The deck closes the top of a small four-wheel teaching rover and carries its arm and computer box. Datum: the rover's middle, x to the rear, y across, in mm.

- The body's flanges offer M3 threads at x −132, −80, −45, 45 and 80, y ±83. Two M3 posts stand at (−132, ±58).
- The arm's base has a 20 mm spigot at (−110, 0) and four M4 threads on a 34 mm circle, at 45° to the axes. It brings a tilting moment of 1.7 N m.
- The computer box stands on M3 posts at (−22, 0), (62, 0) and (18, ±52).
- Leads pass at (77, −49.5): 15 × 13 clear, inside a rubber edge 0.8 thick.
- Sensor housings between the wheels, x ±27 and out to y ±110, need a roof.
- The tyres, 100 across at x ±92, begin at y ±104. A rear cover begins at x 93.
- Dry rooms with soil crumbs; 150 a year.

Everything that the deck meets lies in one plane, so a flat blank will do: 2 mm aluminium 5052-H32, laser cut, tumbled and powder coated, with no bends.

The main field is 233.5 × 176. It covers the flanges' screws and stays 16 clear of the tyres. Between the wheels two wings, 54 long, widen it to 220 and roof the sensor housings. The rear edge stops at 92.5, half a millimetre short of the rear cover.

A 20.3 hole centres the arm's spigot. The four holes round it are 4.5 for M4, so the spigot alone locates the arm. Its 1.7 N m come to 1,700 / 24 = 71 N on a pair of screws, which is light work for M4.

The M3 holes are 3.4. The lead opening is 17 × 15 with 1.5 corners, so that the rubber edge can follow it and still leave 15.4 × 13.4. There are also eight spare 3.4 holes, and a notch of 106 × 4 in the front edge.

CAD program (CadQuery, mm):

```python
"""Deck."""

import math
import cadquery as cq

SIDES = (-1, 1)


def both_sides(points):
    return [(x, side * y) for x, y in points for side in SIDES]


def ring_of(diameter, start=45, count=4):
    turns = [math.radians(start + 360 * k / count) for k in range(count)]
    return [(diameter / 2 * math.cos(a), diameter / 2 * math.sin(a)) for a in turns]


SHEET = 2
CLEAR = {2: 2.2, 2.5: 2.7, 3: 3.4, 4: 4.5}  # clearance holes
DECK_HALF = 88
DECK_FRONT = -141
FLANGE_Y = 83
DECK_SCREWS = both_sides([(x, FLANGE_Y) for x in (-132, -80, -45, 45, 80)])
BUMPER_POSTS = both_sides([(-132, 58)])
DECK_REAR, WING_X, WING_Y = 92.5, 27, 110
SLOT_HALF, SLOT_DEEP = 53, 4
SPARE_HOLES = both_sides([(-123, 30), (-92, 30), (-22, 102), (22, 102)])
DUCT, DUCT_SIZE, DUCT_CORNER = (77, -49.5), (17, 15), 1.5
BOX_X = 18
BOX_POSTS = [(-40, 0), (44, 0), (0, -52), (0, 52)]
BASE_X = -110
DRUM_PILOT = 20
DRUM_SCREWS = ring_of(34)

wings = cq.Workplane("XY").rect(2 * WING_X, 2 * WING_Y).extrude(SHEET)
slot = (
    cq.Workplane("XY")
    .moveTo(DECK_FRONT, 0)
    .rect(2 * SLOT_DEEP, 2 * SLOT_HALF)
    .extrude(SHEET)
    .edges("|Z")
    .fillet(1)
)
duct = (
    cq.Workplane("XY")
    .moveTo(*DUCT)
    .rect(*DUCT_SIZE)
    .extrude(SHEET)
    .edges("|Z")
    .fillet(DUCT_CORNER)
)

deck = (
    cq.Workplane("XY")
    .moveTo((DECK_FRONT + DECK_REAR) / 2, 0)
    .rect(DECK_REAR - DECK_FRONT, 2 * DECK_HALF)
    .extrude(SHEET)
    .union(wings)
    .edges("|Z")
    .fillet(2)
    .cut(slot)
    .cut(duct)
    .pushPoints(DECK_SCREWS + BUMPER_POSTS + SPARE_HOLES + [(BOX_X + x, y) for x, y in BOX_POSTS])
    .circle(CLEAR[3] / 2)
    .cutThruAll()
    .pushPoints([(BASE_X, 0)])
    .circle(DRUM_PILOT / 2 + 0.15)
    .cutThruAll()
    .pushPoints([(BASE_X + x, y) for x, y in DRUM_SCREWS])
    .circle(CLEAR[4] / 2)
    .cutThruAll()
)

result = deck
```
